This is the rigid core of an artificial foot. It carries the wearer from the ankle to the ball, sealed in foam but in reach of damp.

All sizes are from the ankle bolt's axis in the keel's flat top.
- Ankle adapter on top: plate 70 mm long and 45 mm wide; pilot 16 mm across and 14 mm long; two 8 mm pegs, 7 mm long, 29 mm ahead and behind.
- M10 bolt from below, pulling 10 kN through a 30 mm washer seated 30 mm down.
- Toe strip under the front, on five 3.5 × 20 screws: its top falls forwards at 17.7° from its back edge, 69.6 mm down at 50.9 mm ahead, then turns up on an 87 mm radius at the ball. It must not fold over an edge.
- Heel cushion behind, on a plane falling forwards at 33° from a point 60 mm behind and 3.5 mm down.

A stride puts 1,200 N under the ball, 117 mm ahead; the proof load is 2,240 N. The twist is 50 Nm. We need 1,500 a year.

Solid beech is stiff enough but splits along its grain, and here the bolt and the strip's screws pull across level planes. So I use waterproof beech plywood with the plies upright along the foot: half of them cross those planes. It is routed from the side, then in plan, drilled and varnished.

The washer puts 10 kN on 620 mm², or 16 MPa, against about 35 for the plies' edges. Its recess is 35 mm wide with a 2 mm corner radius, and the keel is 54 mm wide there, which leaves cheeks of 9.5 mm. The pilot and peg holes are 16.5 and 8.2 mm, each 1 mm deeper than what enters them, so the plate sits on its face.

Ahead of the ankle the top slopes down to a nose 16 mm high. Where that begins, 87 mm ahead, 29 mm of depth keeps a stride under 6 MPa. The nose is round and stands 5 to 6 mm off the strip, with a cove behind it for foam.

CAD program (build123d, mm):

```python
"""Keel."""

from functools import cache
from math import acos, cos, radians, sin, tan
from build123d import *

SEAM = [(-230, -76.5), (-108, -91), (-33, -67), (90, -67)]  # y, z of the sole's seam: toe, ball, arch, heel
BALL_R, ARCH_R = 90, 100
WEDGE_TOP, WEDGE_SLOPE = (60, -3.5), 33  # the heel wedge's seam: y, z at the back, and its angle
REACH = 70  # the side view is extruded this far each way, past the keel's edges
KEEL_PLAN = [(0, 28, 17), (0, 0, 27), (-3, -45, 20), (-3, -110, 24)]  # x, y, radius of the circles that its outline wraps
KEEL_INSTEP = [(-37, 0), (-87, -52), (-117, -64), (-117, -80), (-97, -80), (-85, -92)]  # y, z from the top's front edge round the nose into a cove, whose foam cushions the toe strip's bend
KEEL_BLENDS = (25, 8, 10, 12)
STRIP_T = 3
STRIP_BACK = -50
STRIP_X = -3
STRIP_SCREWS = [(-10, 7), (10, 7), (0, 19), (-10, 31), (10, 31)]  # across, and along from the strip's back
WOOD_L = 20
WOOD_PILOT = 2.5
BOLT_CLEAR = 10.5
BOLT_SEAT = -30
RECESS_D, RECESS_R = 35, 2  # leaves cheeks of 9.5 and a round corner
PILOT_D, PILOT_L, PILOT_PLAY = 16, 14, 0.5
PEG_D, PEG_L, PEG_SPACING, PEG_PLAY = 8, 7, 58, 0.2  # two pegs clock the foot and take its twist; their roots lie near the plate's ends, where it bends little
CEILING = (Align.CENTER, Align.CENTER, Align.MAX)
PEGS = [(0, side * PEG_SPACING / 2) for side in (-1, 1)]
ARCH_WAY = (Vector(0, *SEAM[1]) - Vector(0, *SEAM[2])).normalized()  # down the straight of the seam, from arch to ball
STRIP_PLANE = Plane(Vector(STRIP_X, *SEAM[2]) + ARCH_WAY * ((STRIP_BACK - SEAM[2][0]) / ARCH_WAY.Y), (1, 0, 0), Vector(1, 0, 0).cross(ARCH_WAY))


def seam_line(lift=0):
    """The sole's seam seen from the side, or a line parallel to it."""
    corners = [Vector(p) for p in SEAM]
    normals = [(b - a).normalized().rotate(Axis.Z, 90) for a, b in zip(corners, corners[1:])]
    shifts = [(a + b) / (1 + a.dot(b)) for a, b in zip(normals[:1] + normals, normals + normals[-1:])]
    with BuildLine() as line:
        FilletPolyline([p + s * lift for p, s in zip(corners, shifts)], radius=[BALL_R - lift, ARCH_R + lift])
    return line.wire()


def seam_side(lift, to_z):
    """All that lies between a line parallel to the seam and the height to_z, seen from the side."""
    line = seam_line(lift)
    with BuildSketch() as sketch:
        with BuildLine():
            add(line)
            Polyline(line @ 0, ((line @ 0).X, to_z), ((line @ 1).X, to_z), line @ 1)
        make_face()
    return sketch.sketch


def wedge_z(y):
    return WEDGE_TOP[1] + (y - WEDGE_TOP[0]) * tan(radians(WEDGE_SLOPE))


def wrap(circles):
    """The outline of a row of circles, from back to front, each joined to the next by straight tangents, so that a small one makes a waist."""
    with BuildSketch() as sketch:
        for (x0, y0, r0), (x1, y1, r1) in zip(circles, circles[1:]):
            a, b = Vector(x0, y0), Vector(x1, y1)
            lean = acos((r0 - r1) / (b - a).length)
            ways = [(b - a).normalized() * cos(lean) + (b - a).normalized().rotate(Axis.Z, 90) * (side * sin(lean)) for side in (-1, 1)]
            Polygon(a + ways[0] * r0, b + ways[0] * r1, b + ways[1] * r1, a + ways[1] * r0, align=None)
        for x, y, r in circles:
            with Locations((x, y)):
                Circle(r)
    return sketch.sketch


def keel_side():
    """The keel seen from the side: flat top, sloping instep, round nose, bed for the toe strip, and the cut-away heel that lies on the wedge."""
    front = KEEL_INSTEP[-1][0]
    with BuildSketch() as sketch:
        with BuildLine():
            FilletPolyline(KEEL_INSTEP, radius=list(KEEL_BLENDS))
            Polyline(KEEL_INSTEP[-1], (front, wedge_z(front)), WEDGE_TOP, (WEDGE_TOP[0], 0), KEEL_INSTEP[0])
        make_face()
        add(seam_side(STRIP_T, wedge_z(front) - 1), mode=Mode.SUBTRACT)
    return sketch.sketch


@cache
def keel_blank():
    with BuildPart() as part:
        extrude(Plane.YZ * keel_side(), amount=REACH, both=True)
        extrude(wrap(KEEL_PLAN), amount=-100, mode=Mode.INTERSECT)
    return part.part


def adapter_seats():
    """The holes in the keel's top for the adapter's pilot and pegs. Pins of the foot's mould enter them too."""
    with BuildPart() as part:
        Cylinder((PILOT_D + PILOT_PLAY) / 2, PILOT_L + 1, align=CEILING)
        with Locations(*PEGS):
            Cylinder((PEG_D + PEG_PLAY) / 2, PEG_L + 1, align=CEILING)
    return part.part


def washer_recess():
    """The recess in the keel's underside. A boss of the foot's mould enters it too."""
    with BuildPart() as part:
        with Locations((0, 0, BOLT_SEAT)):
            Cylinder(RECESS_D / 2, 40, align=CEILING)
        fillet(part.edges().group_by(Axis.Z)[-1], RECESS_R)
    return part.part


with BuildPart() as part:
    add(keel_blank())
    Hole(BOLT_CLEAR / 2)
    add([adapter_seats(), washer_recess()], mode=Mode.SUBTRACT)
    with Locations(STRIP_PLANE.offset(-STRIP_T)), Locations(*STRIP_SCREWS):
        Hole(WOOD_PILOT / 2, WOOD_L - STRIP_T + 1)

result = part.part
```
